A robot's smile is pulled by a flat lever, 1.5 mm thick and 6.5 mm wide, and this piece joins that lever to the skin at the right corner of the mouth. The datum is where the axis of the lever's tip pin meets the lever's inner face. The pin's M2 thread-forming end reaches 4 mm inward from there, and the lever has a Ø3 hole 6 mm further ahead. The piece carries a Ø6 × 2 magnet whose face is centred about 14.5 mm ahead, 3.3 mm inward and 0.7 mm above the line from the pin to that hole. That face looks forward, turned 39° outward and 10° down. An equal magnet, which stands 1 mm out of the skin, sits on it and pulls with up to 2 N, partly sideways. The piece must not turn on the lever. 100 are needed a year, for indoor use.

The magnet's face is skewed in two directions to the lever, so I print the piece in tough resin, where such angles need no fixture.

A block 4 mm thick and as wide as the lever lies against its inner face. The tip pin threads into a 1.7 mm pilot and clamps it. One screw alone would let it turn, so a Ø2.85 peg enters the lever's hole. With 2 N at the magnet, the peg carries at most 2 × 14.5 / 6 = 4.8 N. It is 1.3 mm high and stays below the lever's outer face.

The block runs 12 mm forward into a Ø8.6 cup. The magnet is glued in a Ø6.2 pocket with 1.3 mm of floor under it. Magnets hold poorly against sliding, so the cup's rim stands 0.8 mm above the face and takes the sideways pull. Its inner edge is bevelled to guide the skin's magnet in.

The part in FreeCAD (millimetres):

```python
"""Right corner paddle.

The origin is in the middle of the head at eye level: x to the robot's left, y to the back, z up.
The brief's datum lies at (-29.8, -68.6, -62); from there the lever points forward, turned 20 degrees toward the middle and 0.9 degrees down.
"""

import math

import FreeCAD as App
import Part
from FreeCAD import Vector

LONG_HORN = 20
PIN_HOLE = 3
LEAD_IN = 0.3
LINK_T = 1.5
LINK_PLAY = 0.25
ARM_T = 4
M2_PILOT = 1.7
CORNER_MAGNET_D, MAGNET_T, ANCHOR_SUNK = 6, 2, 1
PADDLE_WALL, PADDLE_RIM = 1.3, 0.8  # the rim takes the skin's sideways pull off the magnets
GLUE_GAP = 0.2
HEAD = [(-100, 0, -70, -70, -70, 2), (-97, 13, -80, -56, -68, 2), (-91, 24, -85, -37, -63, 2.1), (-82, 36.5, -86, 6, -55, 2.2), (-72, 47.5, -86, 42, -46, 2.4),
        (-60, 56, -87, 66, -38, 2.6), (-45, 61.5, -87, 79, -30, 2.8), (-25, 67, -87, 87, -22, 3), (0, 70.5, -86, 90, -14, 3), (24, 72.5, -89, 92, -7, 2.8),
        (48, 72.5, -88, 91, -2, 2.6), (70, 69, -83, 87, 5, 2.55), (90, 60.5, -71, 78, 12, 2.45), (105, 45, -55, 62, 12, 2.3), (113, 26, -34, 40, 6, 2.2), (116.5, 0, 2, 2, 2, 2)]
BROAD_RELIEF = {
    "eye socket": (26, 2, 14, 12, -4, 0, 2), "brow ridge": (30, 22, 20, 9, 1, 2, 2), "cheek": (35, -29, 18, 20, 2.5, 0, 2),
    "muzzle": (0, -59, 20, 15, 3, 0, 2), "chin": (0, -87, 15, 8, 1.5, 0, 2)}
SKIN = 2.5
CORNER_PAD = (10, 1.2)  # diameter and height of the thickening inside each end of the slit and under its anchor
LIP_CORNER = (22.5, -62)
CORNER_TIP, CORNER_SPLAY = (29.6, -68.5, -62), 20  # where the two links of a lip corner meet, and the turn of their plane
CORNER_SHAFTS, CORNER_SHAFT_Z = (21, 35), -42  # back from the tip
CORNER_LINK, CORNER_LEVER = 20, 40
CORNER_PEG, CORNER_W = 6, 6.5  # the peg that keeps a paddle from turning, ahead of the tip


def facing(at, way, along):
    """The place at a point, with its own z along `way`."""
    return App.Placement(at, App.Rotation(along, way.cross(along), way, "ZXY"))


def shift(x, y, z):
    return App.Placement(Vector(x, y, z), App.Rotation())


def swung(centre, radius, elevation):
    """The point (y, z) at a radius from a centre, so many degrees above the front."""
    return centre[0] - radius * math.cos(math.radians(elevation)), centre[1] + radius * math.sin(math.radians(elevation))


def crank_pin(shaft, radius, pin, length, hand):
    """Where a crank on that shaft meets a link of that length from the pin."""
    span, toward = math.dist(shaft, pin), math.atan2(pin[1] - shaft[1], shaft[0] - pin[0])
    return swung(shaft, radius, math.degrees(toward + hand * math.acos((radius ** 2 + span ** 2 - length ** 2) / (2 * radius * span))))


def block(x, y, z, at):
    box = Part.makeBox(x[1] - x[0], y[1] - y[0], z[1] - z[0], Vector(x[0], y[0], z[0]))
    return box.transformed(at.toMatrix())


def boss(place, diameter, z):
    """A cylinder along the place's own z."""
    cylinder = Part.makeCylinder(diameter / 2, z[1] - z[0], Vector(0, 0, z[0]))
    return cylinder.transformed(place.toMatrix())


CORNER_LAYERS = (LINK_PLAY + LINK_T, 0)  # faces of the upper and the lower horn


def corner_place(side, back, z, out, toward):
    """A place in a lip corner's plane, its own z outward; its own x points toward another (back, z)."""
    s, c = math.sin(math.radians(CORNER_SPLAY)), math.cos(math.radians(CORNER_SPLAY))
    along, outward = Vector(side * s, c, 0), Vector(side * c, -s, 0)
    way = along * (toward[0] - back) + Vector(0, 0, toward[1] - z)
    return facing(Vector(side * CORNER_TIP[0], CORNER_TIP[1], z) + along * back + outward * out, outward, way)


def corner_pins(side):
    """The pins of the two cranks, with their own x toward the tip."""
    tip = (0, CORNER_TIP[2])
    return [corner_place(side, *crank_pin((back, CORNER_SHAFT_Z), LONG_HORN, tip, length, hand), layer, tip)
            for back, length, hand, layer in zip(CORNER_SHAFTS, (CORNER_LINK, CORNER_LEVER), (1, -1), CORNER_LAYERS)]


def paddle_place(x, z):
    """The face of a magnet that carries a skin anchor."""
    return on_head(SKIN, z, x) * shift(0, 0, ANCHOR_SUNK - MAGNET_T - CORNER_PAD[1])


def between(rows, at, key):
    """The row at `at` on a smooth curve through the rows."""
    xs = [key(r[0]) for r in rows]
    x = min(max(key(at), xs[0]), xs[-1])
    k = min(sum(v <= x for v in xs), len(xs) - 1) - 1
    step = xs[k + 1] - xs[k]
    t = (x - xs[k]) / step

    def slope(i, c):
        lo, hi = max(i - 1, 0), min(i + 1, len(xs) - 1)
        return (rows[hi][c] - rows[lo][c]) / (xs[hi] - xs[lo]) * step

    return [(1 + 2 * t) * (1 - t) ** 2 * rows[k][c] + t * (1 - t) ** 2 * slope(k, c) + t * t * (3 - 2 * t) * rows[k + 1][c] + t * t * (t - 1) * slope(k + 1, c)
            for c in range(1, len(rows[0]))]


def oval(angle, fullness):
    """A point of the unit oval, by its angle from the front."""
    s, c = math.sin(angle), math.cos(angle)
    r = (abs(s) ** fullness + abs(c) ** fullness) ** (-1 / fullness)
    return r * s, -r * c


def mounds(table, x, z):
    total = 0
    for x0, z0, wide, high, rise, droop, square in table.values():
        for u in {(x - x0) / wide, (x + x0) / wide}:
            total += rise * math.exp(-abs(u) ** square - ((z - z0 + droop * u * u) / high) ** 2)
    return total


HEAD_MID, HEAD_HALF = (HEAD[-1][0] + HEAD[0][0]) / 2, (HEAD[-1][0] - HEAD[0][0]) / 2


def head_point(level, angle, under):
    """The point of the face at that level and angle from the front, `under` below the skin's outside."""
    width, front, back, mid, full = between(HEAD, level, lambda v: math.asin((v - HEAD_MID) / HEAD_HALF))
    across, along, up = (1 - under / size for size in (max(r[1] for r in HEAD), max(r[3] for r in HEAD), HEAD_HALF))
    s, c = oval(angle, full)
    x, y, z = width * s * across, (mid + c * (mid - front)) * along, HEAD_MID + (level - HEAD_MID) * up
    return Vector(x, y - mounds(BROAD_RELIEF, x, z) * min(-3 * c, 1), z)


def on_head(under, z, x):
    """The place on the face at height z and at x; its own z points outward."""
    level = HEAD_MID + (z - HEAD_MID) / (1 - under / HEAD_HALF)
    low, high = -math.pi / 2, math.pi / 2
    for _ in range(40):
        angle = (low + high) / 2
        p = head_point(level, angle, under)
        low, high = (angle, high) if p.x < x else (low, angle)
    around = head_point(level, angle + 0.02, under) - head_point(level, angle - 0.02, under)
    upward = head_point(level + 1, angle, under) - head_point(level - 1, angle, under)
    return facing(p, around.cross(upward), around)


def paddle(holder, x, z, magnet):
    """The cup at a lever's tip, for its magnet and, with a lead-in, the foot of the skin's anchor."""
    place, outside = paddle_place(x, z), magnet + 2 * PADDLE_WALL
    holder = holder.fuse(boss(place, outside, (-MAGNET_T - PADDLE_WALL, PADDLE_RIM))).removeSplitter()
    holder = holder.cut(boss(place, 2 * outside, (PADDLE_RIM, 5)))
    holder = holder.cut(boss(place, magnet + GLUE_GAP, (-MAGNET_T, 2 * MAGNET_T)))
    mouth = (magnet + GLUE_GAP) / 2
    lead_in = Part.makeCone(mouth, mouth + PADDLE_RIM - LEAD_IN, PADDLE_RIM - LEAD_IN, Vector(0, 0, LEAD_IN))
    return holder.cut(lead_in.transformed(place.toMatrix()))


def make_left_corner_paddle():
    """Lies inside the corner lever, clamped to it by the tip's pin."""
    tip = corner_pins(1)[1] * shift(CORNER_LEVER, 0, LINK_PLAY)
    holder = block((0, 2 * CORNER_PEG), (-CORNER_W / 2, CORNER_W / 2), (-ARM_T, 0), tip)
    holder = holder.fuse(boss(tip, CORNER_W, (-ARM_T, 0))).removeSplitter()
    holder = holder.fuse(boss(tip * shift(CORNER_PEG, 0, 0), PIN_HOLE - 0.15, (0, LINK_T - 0.2))).removeSplitter()
    holder = paddle(holder, *LIP_CORNER, CORNER_MAGNET_D)
    holder = holder.cut(boss(tip, M2_PILOT, (-ARM_T, 0)))
    return holder.removeSplitter()


part = make_left_corner_paddle()

result = part.mirror(Vector(0, 0, 0), Vector(1, 0, 0))
Part.show(result)
```
